The battery of a warehouse robot comes out through its left side, about once a day. This door closes that opening.

Take x rearward from the wheel axle, y outward from the centre line and z up from the floor. Two posts stand at x = 141 and 291, their outer faces at y = 300, with quick-fastener receptacles for 4 mm screws at z = 152. The pack's ears span x = 133 to 299, and its thumb screws at z = 104 stand out to y = 315. In front is a wheel arch of 128 mm radius, centred on the axle at z = 100, with straight sides below. The rear cover starts at x = 300.5 and an upper cover at z = 192.5. The neighbouring skin is at y = 325 at z = 68, leans in 2° and has a 12 mm radius along its top at z = 192. From x = 286 rearward it rounds the robot's corner at a radius of 150 mm, so the rear cover's front edge is at y = 324.3.

People will kick the lower edge. 500 a year.

The door has to clear the thumb screws and still match the skin beside it, so it is a shallow shell: 3 mm ABS, moulded face up. Inside it leaves over 5 mm to the screws' heads. From x = 286 the shell follows the robot's 150 mm corner, which brings its rear edge in by 0.6 mm. A straight shell would stand 0.7 mm proud of the rear cover there.

The front edge follows the wheel arch with a 0.5 mm gap, and the rear edge stops at x = 299.5. The pack's ears then pass without touching either neighbour. The top turns inward as a short ledge, which stiffens the shell.

Two wells at z = 152 bring the wall down onto the posts, so the screws clamp plastic against metal and don't bend the skin. With only two screws, both high up, a kick at the foot would push the door in. Two hollow bosses at z = 80 therefore reach inward to 0.5 mm from the posts and pass the kick on.

Ledge, wells and bosses are all drafted across the robot, so the tool opens without slides.

The model, in CadQuery:

```python
"""Left door. It lies on the -y side: the brief's outward y is -y here."""

import math
import cadquery as cq

HEIGHT = 300
BODY_PLAN = (475, 325, 800, 150)
CORNER_X = 286  # from here rearward the skin rounds the robot's corner
SHOULDER_PLAN = (420, 305, 750, 140)
WALL, DRAFT, SEAM = 3, 2, 0.5
BAND_Z0, BAND_Z1, BAND_EDGE = 68, 192, 12
DOOR_SEAM_X, DOOR_BOSS_Z, DOOR_BOSS = 300, 80, [(3.9, 0), (5, 0), (5.4, 22), (3.5, 22)]  # half section of a boss, from its tip
ARCH_OUT = 128
WHEEL_D = 200
AXLE_Z = WHEEL_D / 2
POST = 12
POST_CROSS_Z = (104, 152)
DOOR_POST_X = (141, 291)
DOOR_POST_Y = 294
CLEAR = {3: 3.4, 4: 4.5, 5: 5.5, 6: 6.6, 8: 9}


def well(x, z, y, d, depth, top):
    """A drafted pocket for a screw's head, taken so deep under its skin."""
    r = d / 2 + depth
    length = top - y + depth
    return cq.Workplane(
        obj=cq.Solid.makeCone(
            r,
            r + length * math.tan(math.radians(DRAFT)),
            length,
            cq.Vector(x, y - depth, z),
            cq.Vector(0, 1, 0),
        )
    )


def arch_room():
    """What the wheel arches take out of the covers."""
    r = ARCH_OUT + SEAM
    return (
        cq.Workplane("XZ")
        .moveTo(-r, 0)
        .lineTo(-r, AXLE_Z)
        .threePointArc((0, AXLE_Z + r), (r, AXLE_Z))
        .lineTo(r, 0)
        .close()
        .extrude(400, both=True)
    )


def door_section(x, depth, rise):
    """The section behind a side door's skin, with its upper edge rounded."""
    lean, y = math.tan(math.radians(DRAFT)), BODY_PLAN[1] - depth
    top, inner = BAND_Z1 - depth, SHOULDER_PLAN[1] - 40
    foot = cq.Vector(y + lean * BAND_Z0, 0)
    edge = cq.Vector(y - lean * (top - BAND_Z0), top)
    ledge = cq.Vector(inner, top + rise)
    down, inward = (foot - edge).normalized(), (ledge - edge).normalized()
    setback = (BAND_EDGE - depth) / math.tan(down.getAngle(inward) / 2)
    start, end = edge + down * setback, edge + inward * setback
    return (
        cq.Workplane("YZ", origin=(x, 0, 0))
        .moveTo(inner, 0)
        .lineTo(foot.x, foot.y)
        .lineTo(start.x, start.y)
        .tangentArcPoint((end.x, end.y), relative=False)
        .lineTo(ledge.x, ledge.y)
        .close()
    )


def door_form(depth, rise=1):
    """The solid behind a side door's skin; the ledge and the screw wells are drafted across the robot."""
    y = BODY_PLAN[1] - depth
    axis_y = BODY_PLAN[1] - BODY_PLAN[3]
    corner = door_section(CORNER_X, depth, rise).revolve(10, (axis_y, 0, 0), (axis_y, -1, 0))  # round the corner, past the rear edge
    form = door_section(40, depth, rise).extrude(CORNER_X - 40).union(corner)
    for x in DOOR_POST_X:
        form = form.cut(well(x, POST_CROSS_Z[1], DOOR_POST_Y + POST / 2 + WALL, 9, depth, y + 5))
    return form


post_face = DOOR_POST_Y + POST / 2
room = (
    cq.Workplane("XY")
    .box(DOOR_SEAM_X - SEAM, 400 - post_face, HEIGHT - BAND_Z0, centered=False)
    .translate((0, post_face, BAND_Z0))
)

door = door_form(0).cut(door_form(WALL)).intersect(room).cut(arch_room())

for x in DOOR_POST_X:
    boss = (
        cq.Workplane("XY", origin=(x, post_face + SEAM, DOOR_BOSS_Z))
        .polyline(DOOR_BOSS)
        .close()
        .revolve(360, (0, 0, 0), (0, 1, 0))
    )
    door = door.union(boss)  # a push on the lower edge goes into the posts

screw_holes = (
    cq.Workplane("XZ")
    .pushPoints([(x, POST_CROSS_Z[1]) for x in DOOR_POST_X])
    .circle(CLEAR[4] / 2)
    .extrude(400, both=True)
)

# drawn on the +y side, mirrored to the left
result = door.cut(screw_holes).mirror("XZ")
```
